Two of a small quadcopter's four rotors turn anticlockwise seen from above, and this is their propeller. It stands on the motor's flat top, 3.6 mm across, from which a 1.5 mm shaft rises 5.6 mm, finely knurled from 2.2 to 4.4 mm up. It should lift 40 g at about 31,000 rpm on 2.4 mN m.

The guard's nearest wall is 26.1 mm from the axis, and the arms below rise to 0.4 mm above the hub's seat at the blade tips. Beginners will hit things with it, and must be able to pull it off by hand and fit another. Yearly need: 40,000.

Crashes decide the material: PA6 bends and recovers where a brittle plastic would chip, and it flows into thin blades. Injection moulding with the gate at the hub feeds all three blades alike, which helps balance.

The tips run at 24.4 mm radius, 1.7 mm inside the guard, and their lowest edge is 2.5 mm above the seat, so about 2 mm over the arms. Chord peaks at 9.7 mm, half way out. The blade angle falls from 40° at the hub to 11° at the tip, because the tip moves faster. Thickness goes from 1.3 to 0.8 mm, with edges of 0.4 mm so that they fill.

The hub is 4.6 mm high. Its bore is 1.48 mm over the upper 2.5 mm, where the knurl is, and 1.7 mm below, which limits the pull needed to remove it. The grip has to carry 2.4 / 0.75 = 3.2 N at the shaft's surface. Nylon creeps and takes up water, so that grip is to be tested after ageing.

CAD program (build123d, mm):

```python
"""Propeller CCW."""

import functools
from math import cos, radians, sin
from build123d import *

DRAFT = 1
UP = (Align.CENTER, Align.CENTER, Align.MIN)
SHAFT_D = 1.5
PROP_HUB_D, PROP_HUB_H, BLADES = 4.8, 4.6, 3
PROP_CROWN_D, PROP_CROWN_H = 3.9, 0.5  # the step on top of the hub
PROP_TIGHT, PROP_GRIP, PROP_RELIEF_D = 0.02, 2.5, 1.7  # the bore grips the shaft over its upper part only, so that fingers pull it off
BLADE = [(1.4, 3.3, 0, 2.3, 40, 1.3), (4.5, 6.2, -0.3, 2.3, 31, 1.1), (8, 8.9, -0.5, 2.35, 25, 1.0), (12, 9.7, -0.5, 2.5, 20, 0.9),
         (16, 9.3, -0.4, 2.7, 16, 0.85), (20, 8.0, -0.3, 2.95, 13, 0.8), (22.6, 6.8, -0.4, 3.1, 12, 0.8), (24.2, 5.6, -0.5, 3.2, 11, 0.8)]
BLADE_EDGE = 0.4  # the blades are nylon, and blunt enough to fill


def outline(points, plane=Plane.XY, radius=0):
    """A flat face through the points, its corners rounded."""
    area = sum(a * d - b * c for (a, b), (c, d) in zip(points, [*points[1:], points[0]]))
    face = Face(Wire.make_polygon([(a, b, 0) for a, b in (points if area > 0 else points[::-1])]))
    return plane * (face.fillet_2d(radius, face.vertices()) if radius else face)


def turned(profile):
    """A body of revolution about z, from radii and heights."""
    with BuildPart() as body:
        revolve(outline(profile, Plane.XZ), Axis.Z)
    return body.part


def blade_plane(row):
    """Across the blade at a radius: x runs to the leading edge, y to the suction side."""
    radius, _, ahead, up, angle, _ = row
    return Plane((radius, ahead, up), x_dir=(0, cos(radians(angle)), sin(radians(angle))), z_dir=(1, 0, 0))


def blade_section(row):
    chord, thick = row[1], row[5]
    nose, tail, edge = chord / 2, -chord / 2, BLADE_EDGE / 2
    with BuildSketch() as foil:
        with BuildLine():
            Spline((nose, edge), (0.33 * chord, 0.64 * thick), (0.05 * chord, 0.78 * thick), (-0.28 * chord, 0.62 * thick), (tail, edge))
            ThreePointArc((tail, -edge), (0, -0.22 * thick), (nose, -edge))
            Line((tail, edge), (tail, -edge))
            Line((nose, -edge), (nose, edge))
        make_face()
    return blade_plane(row) * foil.face()


@functools.cache
def make_propeller_ccw():
    with BuildPart() as blade:
        loft([blade_section(row) for row in BLADE])
    with BuildPart() as propeller:
        with BuildSketch():
            Circle(PROP_HUB_D / 2)
        extrude(amount=PROP_HUB_H - PROP_CROWN_H, taper=DRAFT)
        fillet(propeller.edges().group_by(Axis.Z)[-1], 0.2)
        Cylinder(PROP_CROWN_D / 2, PROP_HUB_H, align=UP)
        fillet(propeller.edges().group_by(Axis.Z)[-1], 0.2)
        with PolarLocations(0, BLADES):
            add(blade.part)
        bore, relief, step = (SHAFT_D - PROP_TIGHT) / 2, PROP_RELIEF_D / 2, PROP_HUB_H - PROP_GRIP
        add(turned([(0, 0), (relief + 0.3, 0), (relief, 0.3), (relief, step - 0.3), (bore, step), (bore, PROP_HUB_H), (0, PROP_HUB_H)]), mode=Mode.SUBTRACT)
    return propeller.part


result = make_propeller_ccw()
```
